A pleated paper filter closes the dust bin of a robot vacuum cleaner toward its fan. Design the frame that holds the paper. Customers pull it out with a fingertip to clean it, without tools.

Datum: centre of the opening in the bin's outer face; y up, z outward.

- Opening: 107.6 x 35.6, corners R4.5, in a wall 2 thick.
- Paper pack: 99.6 x 27.8, 9.6 deep.
- The fan's intake stands 3.85 off the bin's face. It carries a sponge ring, 112 x 40 outside and 106 x 34 inside, 3 thick, which should be squeezed by a quarter. The bin slides up past it each time it is emptied.
- Above the opening the bin's cover leaves a hollow for a fingertip, 44 wide, from y = 23.5 to 26.

Suction pulls on the filter with 1,000 Pa. Make provision for 100,000 a year.

The flange sets the sponge's squeeze: 3.85 less 1.6 mm leaves 2.25 mm for 3 mm of sponge. It measures 112 x 40 mm, as the sponge does, and its outer edge is chamfered 0.6 mm so that it slides past without catching.

Behind it a box of 103.2 x 31.2 mm reaches 10 mm into the bin, with 1.6 mm walls round the paper. It is 2.2 mm smaller than the opening on every side. A foam strip glued round it fills that gap, seals it and holds the frame in by friction. No catch is needed, as the suction of 3.6 N over the 106 x 34 mm inside the sponge ring only presses the frame toward the intake.

A tab, 4 mm high and 29 mm wide at its tip, stands up into the cover's hollow. It leans 1.9 mm off the bin's wall, so that a fingernail gets behind it.

I mould it in ABS, parted behind the flange, with the core rising under the leaning tab.

The part in FreeCAD (millimetres):

```python
"""Filter frame."""

import math

import FreeCAD as App
import Part
from FreeCAD import Vector

THIN = 1.6  # small mouldings
RIB_DRAFT = 0.6
THIN_FILLET = 0.8
FILTER_SEAL = 2.2
FILTER_W = 112
FILTER_H = 40
FILTER_RIM = 2.2
FILTER_DEEP = 10
FILTER_TAB = (17, 14.5, 4)
TAB_LEAN = 1.9


def centred(w, h, r, z=0):
    """A rounded rectangle about the Z axis, at height z."""
    x, y = w / 2, h / 2
    up = Vector(0, 0, 1)
    return Part.Wire([
        Part.makeLine(Vector(x, r - y, z), Vector(x, y - r, z)),
        Part.makeCircle(r, Vector(x - r, y - r, z), up, 0, 90),
        Part.makeLine(Vector(x - r, y, z), Vector(r - x, y, z)),
        Part.makeCircle(r, Vector(r - x, y - r, z), up, 90, 180),
        Part.makeLine(Vector(-x, y - r, z), Vector(-x, r - y, z)),
        Part.makeCircle(r, Vector(r - x, r - y, z), up, 180, 270),
        Part.makeLine(Vector(r - x, -y, z), Vector(x - r, -y, z)),
        Part.makeCircle(r, Vector(x - r, r - y, z), up, 270, 360),
    ])


def figure(*points):
    """A closed face through points."""
    corners = [Vector(*point) for point in points]
    return Part.Face(Part.makePolygon(corners + corners[:1]))


def prism(size, z0, z1, draft=0):
    """A rounded block from z0 to z1, which narrows by the draft from z0 on."""
    w, h, r = size
    if draft:
        inset = abs(z1 - z0) * math.tan(math.radians(draft))
        end = centred(w - 2 * inset, h - 2 * inset, r - inset, z1)
        return Part.makeLoft([centred(w, h, r, z0), end], True, True)
    return Part.Face(centred(w, h, r, z0)).extrude(Vector(0, 0, z1 - z0))


def roots(shape, w, h):
    """The edges along which a plug of w by h stands on the floor at height 0."""
    return [e for e in shape.Edges
            if all(abs(v.Z) < 1e-4 for v in e.Vertexes)
            and abs(e.CenterOfMass.x) < w / 2 + 0.1
            and abs(e.CenterOfMass.y) < h / 2 + 0.1]


def filter_plug(grow):
    return (FILTER_W - 2 * FILTER_RIM + 2 * grow, FILTER_H - 2 * FILTER_RIM + 2 * grow, 4.5 + grow)


def filter_tab():
    (root, tip, high), top = FILTER_TAB, FILTER_H / 2
    return figure((-root, top - 1, 0), (root, top - 1, 0), (tip, top + high, 0), (-tip, top + high, 0))


top, high = FILTER_H / 2, FILTER_TAB[2]
lean = figure((-30, top - 1, 0), (-30, top + 0.3, 0), (-30, top + high, TAB_LEAN),
              (-30, top + high, TAB_LEAN + THIN), (-30, top + 0.3, THIN), (-30, top - 1, THIN))

frame = prism((FILTER_W, FILTER_H, 5), 0, THIN)
rim = [e for e in frame.Edges if all(abs(v.Z - THIN) < 1e-4 for v in e.Vertexes)]
frame = frame.makeChamfer(0.6, rim)  # leads it past the gasket

tab = lean.extrude(Vector(60, 0, 0)).common(filter_tab().extrude(Vector(0, 0, 5)))
frame = frame.fuse(tab).removeSplitter()

plug = filter_plug(-FILTER_SEAL)
frame = frame.fuse(prism(plug, 0, -FILTER_DEEP, RIB_DRAFT)).removeSplitter()
frame = frame.makeFillet(THIN_FILLET, roots(frame, plug[0], plug[1]))

frame = frame.cut(prism(filter_plug(-FILTER_SEAL - THIN), -FILTER_DEEP, 0, RIB_DRAFT))
frame = frame.cut(prism((FILTER_W - 15, FILTER_H - 13, 1.2), 0, THIN))
frame = frame.cut(prism((FILTER_W - 9, FILTER_H - 8.6, 2.5), THIN - 0.5, THIN))

result = frame.removeSplitter()
Part.show(result)
```
